Over each motor of a toy quadcopter goes a cover that keeps the motor from jumping out in a knock and hides its two 0.6 mm wires, put on by hand after wiring, 200,000 a year. Taking the motor's axis as x = 0 with the arm toward −x, and z up from the craft's axle line (mm), the motor is 7 across with its top at z 2.2, in a tube 8.6 across that ends at z 0.3; 1.8 pegs, ramped on top, stick out on both sides at z −2.6 to 5.1 from the axis. The wires rise 2.4 above the motor, then drop into a well between x −7.3 and −4.5 in a sleeve whose top is at z −1.55; the rotor's tower begins at x 6.6, and propeller blades pass above z 13.

Two jobs give two shapes in one nylon moulding. A yoke lies on the motor's top and sends a leg down each side of the tube. Each leg ends in a keyhole eye that snaps over a peg. The eye has 0.25 mm of play, which is as far as the motor can lift.

The legs are 0.85 mm thick and spread by about 0.7 mm over the pegs, close to 3% strain. Nylon takes that; a stiffer plastic might crack.

From the yoke a hood 5.6 mm wide, with a 0.7 mm wall, runs out over the well and down to the sleeve. Its roof at z 8.3 lets the wires turn over in a loose arch, and stays clear of the blades. It is open toward the tower.

The mould parts down the middle, so its halves form the eyes. One slide makes the inside and another the sunk panel on the slope.

The model, in OpenSCAD:

```openscad
// Motor cap.

$fn = 96;

DRAFT = 1;
ARM_Z = -3.6;
MOTOR_D = 7;
MOTOR_L = 16.5;
MOTOR_Z = -14.3;
POD_WALL = 0.8;
TUBE_D = MOTOR_D + 2 * POD_WALL;
TUBE_TOP = 0.3;
SLEEVE_W = 4.1;
PEG_D = 1.8;
PEG_Z = -2.6;
CAP_WALL = 0.7;
CAP_W = 5.6;
CAP_TOP = 8.3;
CAP_HOLE_D = 1;
CAP_HOLE_X = -4.5;
CAP_BEAD = [0.8, 0.35];
LEG_W = 3;
LEG_T = 0.85;
EYE_D = 4;
EYE_PLAY = 0.25;
EYE_SLOT = [1.3, 3];
LEG_Y = TUBE_D / 2 + 0.1;
MOTOR_TOP = MOTOR_Z + MOTOR_L;
CAP_PROFILE = [
    [-8.9, ARM_Z + SLEEVE_W / 2],
    [-8.4, 1],
    [-3.6, CAP_TOP],
    [-0.2, CAP_TOP],
    [2.4, 5.6],
    [2.6, MOTOR_TOP + 1.6]
];

heel = -TUBE_D / 2 + 0.3;
outer = LEG_Y + LEG_T;

function lean(length, degrees = DRAFT) = length * tan(degrees);

// Closes a half outline with its mirror image.
function both_sides(half) =
    concat(half, [for (i = [len(half) - 1 : -1 : 0]) [-half[i].x, half[i].y]]);

// A side view (x, z), extruded across y.
module across_y(width) {
    rotate([90, 0, 0])
        linear_extrude(height = width, center = true)
            children();
}

// A front view (y, z), extruded along x.
module along_x(length) {
    rotate([90, 0, 90])
        linear_extrude(height = length, center = true)
            children();
}

// The inside of the hood, open below and toward the tower.
module cap_room() {
    p = CAP_PROFILE;
    drafted_prism([
        [p[0].x + 0.75, p[0].y - 1],
        [p[1].x + 0.7, p[1].y - 0.25],
        [p[2].x + 0.4, p[2].y - CAP_WALL],
        [p[3].x - 0.3, p[3].y - CAP_WALL],
        [p[4].x - 0.1, p[4].y - 0.9],
        [p[4].x + 1, p[4].y - 2],
        [p[4].x + 1, p[0].y - 1]
    ], CAP_W - 2 * CAP_WALL);
}

module yoke_room() {
    along_x(2 * EYE_D)
        polygon(both_sides([
            [LEG_Y + lean(6), PEG_Z - EYE_D],
            [LEG_Y - 0.03, MOTOR_TOP - 0.4],
            [LEG_Y - 0.4, MOTOR_TOP]
        ]));
}

// A side profile across y, that width at the motor's top and narrowing upward.
module drafted_prism(profile, width) {
    intersection() {
        across_y(2 * width) polygon(profile);
        along_x(40)
            polygon(both_sides([for (z = [-10, 10]) [width / 2 - lean(z - MOTOR_TOP), z]]));
    }
}

// The room over the sunk panel on the hood's slope, open upward.
module cap_panel() {
    top = CAP_PROFILE[2];
    low = CAP_PROFILE[1] + (top - CAP_PROFILE[1]) * 0.1;
    across_y(CAP_W - 2 * CAP_BEAD[0])
        polygon([
            low,
            top,
            [top.x, top.y + 30],
            [low.x - 1, top.y + 30],
            [low.x - 1, low.y]
        ]);
}

module hood() {
    beads = [for (i = [1, 2]) CAP_PROFILE[i] - [CAP_BEAD[1], 0]];
    drafted_prism([
        CAP_PROFILE[0],
        beads[0],
        beads[1],
        CAP_PROFILE[3],
        CAP_PROFILE[4],
        CAP_PROFILE[5],
        [LEG_W / 2 - 0.2, MOTOR_TOP],
        [heel + 0.6, MOTOR_TOP],
        [heel - 0.1, TUBE_TOP + 0.2],
        [heel - 0.2, CAP_PROFILE[0].y]
    ], CAP_W);
}

// The legs from the side, each with a slotted eye for its peg.
module leg_profile() {
    difference() {
        union() {
            polygon([
                [-LEG_W / 2, PEG_Z],
                [LEG_W / 2, PEG_Z],
                [LEG_W / 2 - lean(8), CAP_TOP - 3],
                [-LEG_W / 2 + lean(8), CAP_TOP - 3]
            ]);
            translate([0, PEG_Z]) circle(d = EYE_D);
        }
        translate([0, PEG_Z]) circle(r = PEG_D / 2 + EYE_PLAY);
        hull()
            for (z = [EYE_SLOT[0] / 2, EYE_SLOT[1] - EYE_SLOT[0] / 2])
                translate([0, PEG_Z + z]) circle(d = EYE_SLOT[0]);
    }
}

// A yoke lies on the motor and reaches down both sides of the tube.
module yoke() {
    difference() {
        intersection() {
            along_x(2 * EYE_D)
                polygon(both_sides([
                    [outer + lean(6), PEG_Z - EYE_D],
                    [outer, MOTOR_TOP + 0.3],
                    [CAP_W / 2 - 0.4, MOTOR_TOP + 1.6]
                ]));
            across_y(4 * outer) leg_profile();
        }
        yoke_room();
    }
}

difference() {
    union() {
        yoke();
        hood();
    }
    cap_room();
    cap_panel();
    translate([CAP_HOLE_X, 0, MOTOR_TOP])
        cylinder(d = CAP_HOLE_D, h = CAP_TOP);
}
```
